Three identical drives move a prosthetic wrist, and this is their housing. Measured from the output face, it holds a nut with a 32 × 0.5 mm thread, a gear stack of 31 mm (3.5 to 14.9 mm), a friction ring of 27 mm (to 24), a rotor bearing of 10 mm (from 24.8), a stator of 29 mm (29.4 to 36.4) and an end bell of 31 mm (from 39); it ends at 48.4 mm. One holder has a 36 mm bore, 7.9 mm long, with a ledge 8.5 mm from the output face. The second is a 35 mm bore whose front edge lies at the same 8.5 mm. The third has a plain 35 mm bore, from 16 to 32 mm, and beyond it the tip of an M2.5 screw must key the drive at 40.4 mm, 162° anticlockwise from the middle of the wires' way out, as seen from the back. Peak torque is 8 N m; six thin wires leave sideways at the back, and in the second holder's drive twelve, in two bundles. The yearly need is thirty.

One housing has to suit three holders, so it carries the features for all of them. It is turned from 7075 bar, from both ends, as a wall with an 8.8 mm bore parts the seats. For the second end it is clocked true to the first, which keeps the seats on one axis.

The nose is 35.96 mm across and the body 34.96 mm. The step between them, 8.5 mm from the output face, sets the depth in the two holders that have an edge there. Both diameters are 0.04 mm under their bores, for bonding. The shortest bond is on the nose: 8 N m at 18 mm is 444 N, on about 890 mm², or 0.5 MPa.

For the third holder there is a 2.6 mm hole through the wall at 40.4 mm, which takes the screw's tip. The body's thinnest wall is 2 mm; in it 8 N m gives about 2.4 MPa of shear.

A notch 14 mm wide and 4 mm deep in the back rim lets the wires out.

The model, in FreeCAD:

```python
"""Wrist drive housing."""

import math
import FreeCAD as App
import Part
from FreeCAD import Vector


def polar(r, angle):
    return r * math.cos(math.radians(angle)), r * math.sin(math.radians(angle))


SEAT = 0.006  # a bearing ring over its seat, M6
BOND = 0.04  # a shaft under its hole, for retaining compound
LEAD = 0.3  # lead-in chamfers
FLOAT = 0.2  # end float of discs, rollers and links

od, nut, nut_w, main = 35, 32, 3, (20, 31, 5)
discs, cam, journal = 1, (8, 12, 3.5), (6, 10, 3)
clutch_w, plate, carrier, roller_w, ring_seat, wall = 5, 1.5, 1.8, 3, 27, 2.8
stator, stack, coils = 29, 7, 2
back, plug_room, nose = 31, 4.2, 36

DRIVE_BOARD = 1  # thickness of the controllers
SENSOR_ROOM = 3  # between end bell and controller
LIP = 0.8  # shoulder behind a bearing

mouth = 0.5
z_main = mouth + nut_w
z_ring = z_main + main[2]
z_web = z_ring + 1
z_plate = z_web + discs * (cam[2] + 2 * FLOAT)
z_carrier = z_plate + clutch_w + 2 * FLOAT
z_rollers = z_carrier + carrier + FLOAT
z_wall = z_rollers + roller_w + FLOAT
z_stack = z_wall + wall + 0.6 + coils
z_bell = z_stack + stack + coils + 0.6
z_board = z_bell + 1.2 + SENSOR_ROOM
length = z_board + DRIVE_BOARD + plug_room

FLEXOR_FACE = 24
BARREL_CLOCK = 18
BARREL_SCREW_X = -16.4  # the third holder's key screw, on an axis that runs toward the output face, which lies at FLEXOR_FACE


def turned(*steps):
    """Half section of a turned piece through (diameter, z), or (diameter, z, chamfer)."""
    corners, points = [Vector(s[0] / 2, 0, s[1]) for s in steps], []
    for k, (corner, step) in enumerate(zip(corners, steps)):
        if len(step) > 2:
            for j in (k - 1, (k + 1) % len(steps)):
                points.append(corner + (corners[j] - corner).normalize() * step[2])
        else:
            points.append(corner)
    return Part.Face(Part.makePolygon(points + [points[0]]))


def drill(shape, at, out, dia, depth):
    return shape.cut(Part.makeCylinder(dia / 2, depth, at, -out))


def housing_bore():
    """The inside of a drive housing from its back to its mouth: end bell, stator, rotor bearing, friction ring, gear stack, nut."""
    relief, seat = z_main - 1.2, journal[1] - SEAT
    return [(back, length, LEAD), (back, z_bell), (stator + BOND, z_bell), (stator + BOND, z_stack), (stator - 2, z_stack),
            (stator - 2, z_wall + wall), (seat, z_wall + wall, LEAD), (seat, z_wall + LIP), (journal[1] - 1.2, z_wall + LIP),
            (journal[1] - 1.2, z_wall), (ring_seat, z_wall), (ring_seat, z_plate + plate, LEAD), (main[1], z_plate + plate),
            (main[1], z_main + 0.3), (nut + 0.2, z_main + 0.3), (nut + 0.2, relief), (nut, relief), (nut, mouth)]


def make_wrist_drive_housing():
    """The shoulder behind its nose sets its depth in the first two holders; in the third a screw's tip keys it. z = 0 is the output face."""
    section = turned((nose - BOND, mouth, LEAD), (nose - BOND, z_ring), (od - BOND, z_ring), (od - BOND, length, LEAD), *housing_bore())
    housing = section.revolve(Vector(0, 0, 0), Vector(0, 0, 1), 360)
    housing = drill(housing, Vector(*polar(od / 2, 180 - BARREL_CLOCK), FLEXOR_FACE - BARREL_SCREW_X),
                    Vector(*polar(1, 180 - BARREL_CLOCK), 0), 2.6, 3)
    return housing.cut(Part.makeBox(od - 10, 14, 4, Vector(10, -7, length - 4)))  # the bus leaves here


result = make_wrist_drive_housing()
Part.show(result)
```
